The blaster on a toy robot's right arm is a black two-part shell with a lit muzzle. This is the half toward the body, and the screws go in from its side. Sizes are in mm: along the blaster's axis to the front, up or down from it, and depth from the seam.

- Arm: flat seat 6.5 down. Two slots in its 2.4 wall, at 6.8 and 21.5 along, are 5.8 wide and 3.3 deep. Below them are rooms 9.8 wide, 2.2 high and 3.5 deep. The arm closes round whatever hangs there.
- The fist fills the space under the seat, up to 33 along.
- Muzzle lens at 67 along: stem 5.2 × 1.7, then a flange 6.2 × 1.2, with keys 1.4 wide in the seam. It may be glued.
- Two 0.6 wires come up from the arm at 6.8 along.
- The body passes 12 from the seam.
- Screws 2.3 × 6, pan head, into posts with 4.4 tips, 1 long.
- 100,000 a year.

The arm can hold the blaster without extra screws if the blaster brings its own feet. Two T's hang under it, with necks 5.6 wide and heads 9.4 wide, each 3.2 deep in this half. The rear one is bored to 3 mm for the wires.

Black ABS is moulded with 1.3 walls. The body is a long pod, 8.2 deep with a strake 0.6 proud, so it passes the robot's side with 3 to spare. The fist ends at 33, so a claw with three barrels hangs from 35 onward and fills the space in front of it.

Three screws hold the halves: two along the pod and one low in the claw, so that no corner gapes. Each sits in a 7 mm well with its head sunk, 2.3 from the seam. A recess at the well's mouth takes the post's tip and lines up the halves. At the muzzle, stepped half-round seats hold the lens by its flange, and slots for the keys stop it from turning.

CAD program (build123d, mm):

```python
"""Right blaster inner.

u, v and h are x, y and z of the finished part. x runs to the rear along the blaster's axis, so 67 along is x = -67; y is up from the axis,
and z is the depth from the seam toward the body. Only the rows of POD and POD_SPINE are drawn otherwise, with v to the front and u up,
and then turned by 90 degrees.
"""

import math
from bisect import bisect
from functools import cache
from itertools import accumulate, combinations
from build123d import *

WALL = 1.5
DRAFT = 1.5  # degrees on skins
PIN_DRAFT, BORE_DRAFT = 0.7, 0.6  # degrees on bosses and ribs, and in pilots and seats
SLOPE = math.tan(math.radians(DRAFT))
PILOT_D, CLEAR_D, HEAD_ROOM_D = 1.85, 2.6, 4.8
POST_D, WELL_D = 4.5, 7.0
REGISTER, REGISTER_PLAY = 1.0, 0.2
SEAT = 2.3  # from the parting face to the screw's head
KEY_PLAY = 0.1  # on each side of a key or neck that two halves close round
BLASTER_WALL = 1.3
FOREARM_TOP = -6.5
MUZZLE_U = -67
POD = ((-1, -2.6, 3.4, 3, 2.2), (1, -4.8, 6, 5.2, 2.3), (6, -6.1, 8.2, 7, 2.4), (17, -6.2, 9.6, 8.2, 2.4), (32, -6.2, 9.3, 8.2, 2.4),
       (46, -6.2, 7.8, 7.2, 2.3), (58, -5.4, 5.9, 5.6, 2.2), (-MUZZLE_U, -4.4, 4.4, 4.4, 2))  # along, low, high, h, n
CLAW = ((-35, -1.5, 0), (-35, -18, 0), (-39, -22, 0), (-58, -24, 0), (-61, -18, 0), (-61, -1.5, 0), (-37, -2.5, 4.5), (-37, -18, 5.3),
        (-57, -21.6, 5.3), (-58.5, -2, 3.8))
CLAW_BARRELS = ((-8.3, -68.5), (-14.6, -67.3), (-21, -65.5))  # v, and u of the mouth
CLAW_PLATES = (((-47, -10, 6.2), (-58.6, -10, 6.2), (-58, -20.6, 6.2), (-47, -19.6, 6.2)),
               ((-36.5, -11, 6), (-44.5, -11, 6), (-44.5, -19.6, 6), (-37.5, -18, 6)))
POD_STRAKE = ((-22, 0.6), (-50, -0.6), (-50, -2.4), (-22, -2.4))
POD_SPINE = ((5, 5, 8.2, 2.2, 4), (17, 6, 10, 3, 4), (32, 6, 9.7, 3, 4), (46, 5, 8.2, 2.8, 4), (58, 3.6, 6.3, 2.2, 4), (65, 3, 5, 1.8, 4))
MOUNTS, MOUNT_NECK, MOUNT_FOOT, MOUNT_HALF, MOUNT_BORE = (-6.8, -21.5), 5.6, 9.4, 3.2, 3  # on the forearm and on the fist
MOUNT_GRIP = 2.6
POD_SCREWS = ((-17, 3.4), (-43, 2.6), (-53, -15))
TIP_STEM_D = 5.2
TIP_STEM = 1.7
TIP_FLANGE_D = 6.2
TIP_FLANGE = 1.2
TIP_KEY = 1.4


def facets(points):
    """Planes (normal, distance) of the convex hill over the points. Its flanks have draft, and start at the points of h = 0 if there are any."""
    points = [Vector(p) for p in points]
    rim, planes = [p for p in points if p.Z == 0] or points, {}
    for a, b, c in combinations(points, 3):
        if (n := (b - a).cross(c - a)).length > 1e-6 and (n := n.normalized() * math.copysign(1, n.Z)).Z > 2 * SLOPE and all(n.dot(p - a) < 1e-6
                for p in points):
            planes[tuple(round(k, 4) for k in n)] = n, n.dot(a)
    for a, b in combinations(rim, 2):
        for n in (Vector(b.Y - a.Y, a.X - b.X), Vector(a.Y - b.Y, b.X - a.X)):
            if n.length > 1e-6 and all(n.dot(p - a) < 1e-6
                                       for p in rim) and any(p.Z > 0 and n.normalized().dot(a - p) < 2 * SLOPE * p.Z for p in points):
                n = (n.normalized() + Vector(0, 0, SLOPE)).normalized()
                planes[tuple(round(k, 4) for k in n)] = n, max(n.dot(p) for p in rim)
    return list(planes.values())


def block(points, r=0.0, wall=0.0, coved=False):
    """An armour block over the corner points (u, v, h), with edges of radius r, reaching just past the parting face.
    With wall: the room inside it, whose corners have a radius of half the wall at least if it is coved."""
    radius = max(r - wall, wall / 2) if coved else r - wall if r - wall > 0.3 else 0
    planes = [(tuple(n), d - wall - radius) for n, d in facets(points)] + [((0, 0, -1), 0.6 + wall / 3)]
    faces = []
    for n, d in planes:
        sheet = Plane(Vector(n) * d, z_dir=n)
        ring = [tuple(sheet.from_local_coords(p)) for p in ((-400, -400), (400, -400), (400, 400), (-400, 400))]
        for m, e in (p for p in planes if p[0] != n):
            out, kept = [sum(i * j for i, j in zip(m, p)) - e for p in ring], []
            for p, q, s, t in zip(ring, ring[1:] + ring[:1], out, out[1:] + out[:1]):
                kept += [p] * (s <= 0) + ([tuple(i + (j - i) * s / (s - t) for i, j in zip(p, q))] if (s <= 0) != (t <= 0) else [])
            ring = kept
        ring = [p for p, q in zip(ring, ring[1:] + ring[:1]) if math.dist(p, q) > 1e-6]
        faces += [Face(Wire.make_polygon(ring))] if len(ring) > 2 else []
    solid = Solid(Shell(faces))
    return Solid(solid.offset_3d(None, radius).shells()[0]) if radius else solid


def even(rows, count):
    """Rows at even steps, on curves that pass through the given ones and never overshoot them."""
    steps = [math.hypot(b[0] - a[0], max(abs(v - u) for u, v in zip(a[1:4], b[1:4]))) for a, b in zip(rows, rows[1:])]
    rates = [[(v - u) / h for u, v in zip(a, b)] for a, b, h in zip(rows, rows[1:], steps)]
    slopes = [rates[0], *([2 * p * q / (p + q) if p * q > 0 else 0 for p, q in zip(a, b)] for a, b in zip(rates, rates[1:])), rates[-1]]
    run, out = [0, *accumulate(steps)], []
    for s in (i * run[-1] / (count - 1) for i in range(count)):
        k = min(bisect(run, s), len(steps)) - 1
        t, h = (s - run[k]) / steps[k], steps[k]
        out.append([(1 + 2 * t) * (1 - t) ** 2 * a + t * (1 - t) ** 2 * h * p + t * t * (3 - 2 * t) * b + t * t * (t - 1) * h * q
                    for a, b, p, q in zip(rows[k], rows[k + 1], slopes[k], slopes[k + 1])])
    return out


def arch(v, u0, u1, high, n, foot, lean):
    """A section at v: half a superellipse from u0 to u1 that starts at h = -foot. It has draft at both sides, and leans along v."""
    half, turns = (u1 - u0) / 2, [k * math.pi / 200 for k in range(201)]
    rise = [0, *(math.sin(t) ** (2 / n) * (high + foot) for t in turns[1:-1]), 0]
    fine = [(u0 + half + (half - SLOPE * (h - foot)) * math.copysign(abs(math.cos(t)) ** (2 / n), math.cos(t)), v + lean * (h - foot), h - foot)
            for t, h in zip(turns, rise)]
    run = [0, *accumulate(math.dist(a, b) for a, b in zip(fine, fine[1:]))]
    spots = [(bisect(run, s := run[-1] * k / 12) - 1, s) for k in range(1, 12)]
    points = [fine[0], *(Vector(fine[i]) + (Vector(fine[i + 1]) - Vector(fine[i])) * ((s - run[i]) / (run[i + 1] - run[i])) for i, s in spots),
              fine[-1]]
    ways = [Vector(-SLOPE, way * lean, way).normalized() * (run[-1] / 12) for way in (1, -1)]
    return Wire([Edge.make_spline(points, ways, parameters=list(range(13)), scale=False), Edge.make_line(fine[-1], fine[0])])


@cache
def hill(rows, wall=0.0):
    """A smooth half body through rows (v, u0, u1, h, n), reaching just past the parting face; n is 2 for an ellipse and 5 for a full section.
    With wall: the room inside it, or with a negative wall the body grown by so much."""
    fine, (v0, v1) = even(rows, 400), (rows[0][0] + max(wall, 0), rows[-1][0] - max(wall, 0))
    if wall:
        def moved(row):
            near = [(r, math.copysign(math.sqrt(wall ** 2 - (r[0] - row[0]) ** 2), wall)) for r in fine if abs(r[0] - row[0]) <= abs(wall)]
            inner, outer = (min, max)[::1 if wall > 0 else -1]
            return row[0], outer(r[1] + w for r, w in near), inner(r[2] - w for r, w in near), inner(r[3] - w for r, w in near), row[4]
        inside = [r for r in fine if v0 + 0.3 < r[0] < v1 - 0.3]
        fine = [r for r in map(moved, [(v0, *inside[0][1:]), *inside[::8], (v1, *inside[-1][1:])]) if r[2] - r[1] > 1 and r[3] > 0.5]
    return Solid.make_loft([arch(*r, 0.5 + wall / 3, SLOPE * (v0 + v1 - 2 * r[0]) / (v1 - v0)) for r in even(fine, 18)])


def prism(outline, h0, h1, draft=PIN_DRAFT):
    """The outline, a face or its corners, drawn from h0 to h1. It narrows toward h1, or widens with a negative draft."""
    face = outline if isinstance(outline, Face) else Face(Wire.make_polygon([(u, v, 0) for u, v in outline]))
    face = (face if face.normal_at().Z * (h1 - h0) > 0 else -face).moved(Pos(0, 0, h0))
    if not draft:
        return Solid.extrude(face, (0, 0, h1 - h0))
    solid = Solid.extrude(face, (0, 0, h1 - h0))
    return solid.draft([f for f in solid.faces() if abs(f.normal_at().Z) < 0.01], Plane((0, 0, h0), z_dir=(0, 0, h1 - h0)), draft)


def slab(u0, u1, v0, v1, h0, h1, draft=PIN_DRAFT):
    return prism([(u0, v0), (u1, v0), (u1, v1), (u0, v1)], h0, h1, draft)


def peg(at, d, h0, h1, draft=PIN_DRAFT):
    """A round peg or bore of diameter d at h0. It narrows toward h1, or widens with a negative draft."""
    place, long = Plane((*at, h0), z_dir=(0, 0, h1 - h0)), abs(h1 - h0)
    return Solid.make_cone(d / 2, d / 2 - long * math.tan(math.radians(draft)), long, place) if draft else Solid.make_cylinder(d / 2, long, place)


def rod(a, b, d):
    """A round bar or half-round seat from a to b."""
    return Solid.make_cylinder(d / 2, math.dist(a, b), Plane(a, z_dir=Vector(b) - Vector(a)))


def panel(outline, rows, proud, h0=0.3):
    """A raised panel that follows the body through rows."""
    return prism(outline, h0, max(r[3] for r in rows) + proud + 1, DRAFT / 2).intersect(hill(rows, -proud)).solids()[0]


def hollow(room, keep=()):
    """Takes the room out, all but the bosses and ribs to keep, and trims the shell at the parting face."""
    room = room[0].fuse(*room[1:]) if room[1:] else room[0]
    add(room.cut(*keep) if keep else room, mode=Mode.SUBTRACT)
    add(Solid.make_box(600, 600, 20, Plane((-300, -300, -20))), mode=Mode.SUBTRACT)


def posts(places):
    return [peg(at, POST_D, -REGISTER - 1, 35, -PIN_DRAFT) for at in places]


def wells(places):
    return [peg(at, WELL_D, -REGISTER - 1, 35, -PIN_DRAFT) for at in places]


def head_rooms(places):
    return [peg(at, HEAD_ROOM_D, SEAT, 35, -PIN_DRAFT) for at in places]


def pilots(places, depths):
    """Gives the posts their tips, and cores them for the screws."""
    add([peg(at, POST_D - 0.1, 0.5, -REGISTER) for at in places])
    add([peg(at, PILOT_D, -REGISTER - 1, deep, BORE_DRAFT) for at, deep in zip(places, depths)], mode=Mode.SUBTRACT)


def screw_holes(places):
    """Gives the wells their registers and clearance holes."""
    add([peg(at, POST_D - 0.1 + REGISTER_PLAY, REGISTER, -1, -3) for at in places], mode=Mode.SUBTRACT)
    add([peg(at, CLEAR_D, 0, SEAT + 0.5, 0) for at in places], mode=Mode.SUBTRACT)


def pod(wall=0.0):
    return hill(POD, wall).moved(Rot(0, 0, 90))


def pod_blaster_body(wall=0.0):
    return [pod(wall), block(CLAW, 1, wall)]


def pod_blaster_relief():
    barrels = [s for v, u in CLAW_BARRELS for s in (rod((-56, v, 0), (u + 2.5, v, 0), 5.4), rod((-56, v, 0), (u, v, 0), 3.6))]
    on_pod = [hill(POD_SPINE), panel([(v, -u) for u, v in POD_STRAKE], POD, 0.6)]
    return [*barrels, *(block(plate, 0.5) for plate in CLAW_PLATES), *(s.moved(Rot(0, 0, 90)) for s in on_pod)]


def blaster_mount(u):
    """A saddle that lies on the arm, and the T that the arm's halves close round."""
    under = FOREARM_TOP - MOUNT_GRIP
    return [slab(u - MOUNT_FOOT / 2, u + MOUNT_FOOT / 2, FOREARM_TOP, -3, -0.4, MOUNT_HALF + 0.3, 0),
            slab(u - MOUNT_NECK / 2, u + MOUNT_NECK / 2, under - 0.5, -4, -0.4, MOUNT_HALF, 0),
            slab(u - MOUNT_FOOT / 2, u + MOUNT_FOOT / 2, under - WALL, under, -0.4, MOUNT_HALF, 0)]


def blaster_notches():
    """The way for the lamp's wires, and the seat of the tip."""
    return [rod((MOUNTS[0], -2, 0), (MOUNTS[0], FOREARM_TOP - MOUNT_GRIP - WALL - 1, 0), MOUNT_BORE),
            rod((MUZZLE_U - 1, 0, 0), (MUZZLE_U + 3, 0, 0), TIP_STEM_D + 2 * KEY_PLAY),
            rod((MUZZLE_U + TIP_STEM - 0.1, 0, 0), (MUZZLE_U + TIP_STEM + TIP_FLANGE + 0.3, 0, 0), TIP_FLANGE_D + 0.2),
            slab(MUZZLE_U - 1, MUZZLE_U + TIP_STEM + 0.5, -TIP_FLANGE_D / 2 + 0.05, TIP_FLANGE_D / 2 - 0.05, -1, TIP_KEY / 2 + KEY_PLAY, 0)]


body = pod_blaster_body
relief = pod_blaster_relief
screws = POD_SCREWS
depths = None

with BuildPart() as shell:
    add([*body(), *relief(), *(s for u in MOUNTS for s in blaster_mount(u))])
    hollow(body(BLASTER_WALL), posts(screws) if depths else wells(screws))
    add(blaster_notches() + ([] if depths else head_rooms(screws)), mode=Mode.SUBTRACT)
    if depths:
        pilots(screws, depths)
    else:
        screw_holes(screws)

result = shell.part
```
